- Still core of a free-running robot wheel; it also houses a battery. Datum: axle and link plate face (z = 0, outward); y up, x rearward.
- Plate: M3 threads at y ±24; screw heads on a 22 mm circle, 1.9 mm proud.
- Bearing: 63.5 mm bore, z 23 to 29.35, inner ring still.
- A sleeve presses that ring from outside. Its inner face covers this part at z 32, and the M3 screws pass through both.
- Battery: 46 × 32 × 37 mm, lifted out endways, with a mated connector 10.2 × 5.2 × 21 mm. Its lead leaves rearward, 55° up.
- Two 5 mm cables run along x above, side by side in z, centred at y 54, z 5.
- Turning rim: from z 12, 45.5 mm radius.
- Load: 38 N at z 27.
- 18 a year.

A bearing seat needs a truer fit than printing gives. I print the cup over size on its floor, in PETG because it hardly shrinks, and turn the seat to 63.48 mm, an easy fit for a still ring. A shoulder stops the ring at z 23.

The cup ends at z 31.7, 0.3 mm short of the sleeve's face. The screws therefore clamp the bearing before the sleeve can rest on the cup. A ring of this bore may be 0.15 mm narrow, which still leaves a gap of 0.15 mm; with a gap of only 0.1 mm, the sleeve would rest on the cup and leave such a ring 0.05 mm loose.

The bore is 59 mm, which takes the battery's 56 mm diagonal and leaves a 2.2 mm wall under the seat. The floor is 5 mm thick, with a 28 mm hole over the plate's screw heads. The connector stands on ledges in a niche that the battery closes. Its lead crosses the floor in a 3 mm groove and leaves by a window 12 mm wide, enough for the plug.

A horn rises from the wall to seat the two cables. It ends at z 10, 2 mm clear of the turning rim.

The model, in CadQuery:

```python
"""Battery cup. Stands still inside the free wheel; its outside is the bearing's seat. It ends just short of the sleeve, which so presses on the bearing.

Here z counts from the robot's centre plane: the link plate's face, z = 0 in the brief, lies at z = 29."""

import math
import cadquery as cq

PLAY = 0.3  # round a bought part in a printed pocket
LEAD = 0.5  # lead-in chamfer
CLEAR = {2: 2.4, 2.2: 2.6, 2.5: 2.9, 2.9: 3.4, 3: 3.4}  # clearance holes
TIE_SLOT = (3.2, 1.4)
CHEEK_T = 3
CHEEK_IN = 26
CHEEK_OUT = CHEEK_IN + CHEEK_T
WHEEL_SCREW_R = 24
BATTERY_PLUG = (10.2, 21, 5.2)
TRUNK = 5
GUIDE_L, GUIDE_T = 10, 3.5  # length and thickness of the cables' seat
HORN_AT = (0, -34, 54)
RIB_T = 2
DISC_ROOM = 28  # round the heads of the plate's screws
BEARING_IN = 31.75
BEARING_Z = 52
RACE = 2
CUP_FIT = 0.02
SLEEVE_NIP = 0.3  # gap between cup and sleeve; the bearing's ring may be 0.15 narrow
CUP_R, CUP_FLOOR, CUP_TOP, CUP_BOSS, CUP_WINDOW, CUP_WINDOW_TURN = 29.5, 34, 61, 9, (12, 6.5), 55
PACK_PLUG_AT, PLUG_LEDGE, CUP_GROOVE = (10.7, -19.2, 39.6), 1.2, 3  # the plug's niche, the ledges at its ends, the depth of its lead's groove
PACK = (46, 32, 37)
SIDES = (-1, 1)


def block(xs, ys, zs):
    """A box between two values of each coordinate."""
    return (
        cq.Workplane("XY")
        .box(abs(xs[1] - xs[0]), abs(ys[1] - ys[0]), abs(zs[1] - zs[0]))
        .translate((sum(xs) / 2, sum(ys) / 2, sum(zs) / 2))
    )


def about(half, centre=0):
    return centre - half, centre + half


def upright(points, zs):
    """An outline in x and y, extruded between two values of z."""
    return cq.Workplane("XY", origin=(0, 0, zs[0])).polyline(points).close().extrude(zs[1] - zs[0])


def in_wall(u):
    return u, -math.sqrt((CUP_R + 1.2) ** 2 - u ** 2)


WHEEL_SCREWS = [(0, s * WHEEL_SCREW_R) for s in SIDES]
SLEEVE_R = BEARING_IN + RACE
CUP_SEAT = BEARING_IN - CUP_FIT / 2

top, (x, y, z) = CUP_TOP - SLEEVE_NIP, PACK_PLUG_AT
niche, groove, bay = about(BATTERY_PLUG[0] / 2 + PLAY, x), about(BATTERY_PLUG[0] / 2 - PLUG_LEDGE, x), PACK[1] / 2 + LEAD
back, sill = y - BATTERY_PLUG[2] / 2 - PLAY, CUP_FLOOR - CUP_GROOVE

cup = (
    cq.Workplane("XZ")
    .polyline([
        (DISC_ROOM / 2, CHEEK_OUT), (BEARING_IN - 3 * LEAD, CHEEK_OUT), (BEARING_IN, CHEEK_OUT + 4 * LEAD),
        (BEARING_IN, BEARING_Z - 2 - RACE * 1.2), (SLEEVE_R, BEARING_Z - 2), (SLEEVE_R, BEARING_Z),
        (CUP_SEAT, BEARING_Z), (CUP_SEAT, top - LEAD), (CUP_SEAT - LEAD, top),
        (CUP_R, top), (CUP_R, CUP_FLOOR), (DISC_ROOM / 2, CUP_FLOOR),
    ])
    .close()
    .revolve(360, (0, 0, 0), (0, 1, 0))
)
for s in SIDES:
    cup = cup.union(block((-CUP_BOSS / 2, niche[0]), (s * bay, s * CUP_R), (CUP_FLOOR, top)))
    for t in SIDES:  # ribs at the pack's ends
        cup = cup.union(block((s * (PACK[0] / 2 + LEAD), s * (CUP_R - 1.2)), about(RIB_T / 2, t * 10), (CUP_FLOOR, CUP_TOP - 2)))
cup = cup.union(upright(
    [(niche[0], -bay), in_wall(niche[0]), in_wall(niche[1] + RIB_T), (niche[1] + RIB_T, -bay)], (CUP_FLOOR, top)
))
cup = (
    cup.edges("|Z")
    .filter(lambda e: abs(math.hypot(e.Center().x, e.Center().y) - CUP_R) < 0.01 and abs(e.Center().y) > 1)
    .fillet(1)
)

# the mated plug stands in a niche that the pack closes; its lead crosses the floor, and so is long enough to bring it out of the wheel
cup = cup.cut(block(niche, (back, -bay), (z, top)))
cup = cup.cut(block(groove, (back, bay + CUP_GROOVE), (sill, z)))

# the lead-in of the pack's pocket
mouth = (
    cq.Workplane("XY", origin=(0, 0, top - LEAD))
    .rect(PACK[0], PACK[1] + 2 * LEAD)
    .workplane(offset=LEAD)
    .rect(PACK[0] + 2 * LEAD, PACK[1] + 4 * LEAD)
    .loft(ruled=True)
)
cup = cup.cut(mouth)

screw_d = CLEAR[3] + PLAY
cup = (
    cup.copyWorkplane(cq.Workplane("XY", origin=(0, 0, top)))
    .pushPoints(WHEEL_SCREWS)
    .cskHole(screw_d, screw_d + 2 * PLAY, 90)
)

# the lead leaves the wheel here, with its plug
window = block((bay + CUP_GROOVE, SLEEVE_R), about(CUP_WINDOW[0] / 2), (sill, CUP_FLOOR + CUP_WINDOW[1]))
cup = cup.cut(window.rotate((0, 0, 0), (0, 0, 1), CUP_WINDOW_TURN))

# a horn holds the trunk's two cables over the axle, inboard of the turning rim
u, v, w = HORN_AT
roots = [(u + s * GUIDE_L, -in_wall(u + s * GUIDE_L)[1]) for s in (-1, 0, 1)]
neck = w - TRUNK / 2 - GUIDE_T
cup = cup.union(upright([*roots, (u + GUIDE_L / 2, neck), (u - GUIDE_L / 2, neck)], about(TRUNK, -v)))

# the trunk's two cables lie on the seat side by side, along x; a tie passes down both sides and under it
seat = (
    block(about(GUIDE_L / 2, u), (neck, neck + GUIDE_T), about(TRUNK, -v))
    .edges("|Y or (|Z and >Y)")
    .fillet(2)
)
tie = block(about(TIE_SLOT[0] / 2, u), (neck - TIE_SLOT[1], neck + GUIDE_T), about(TRUNK + TIE_SLOT[1], -v))
cup = cup.cut(tie).union(seat)

result = cup
```
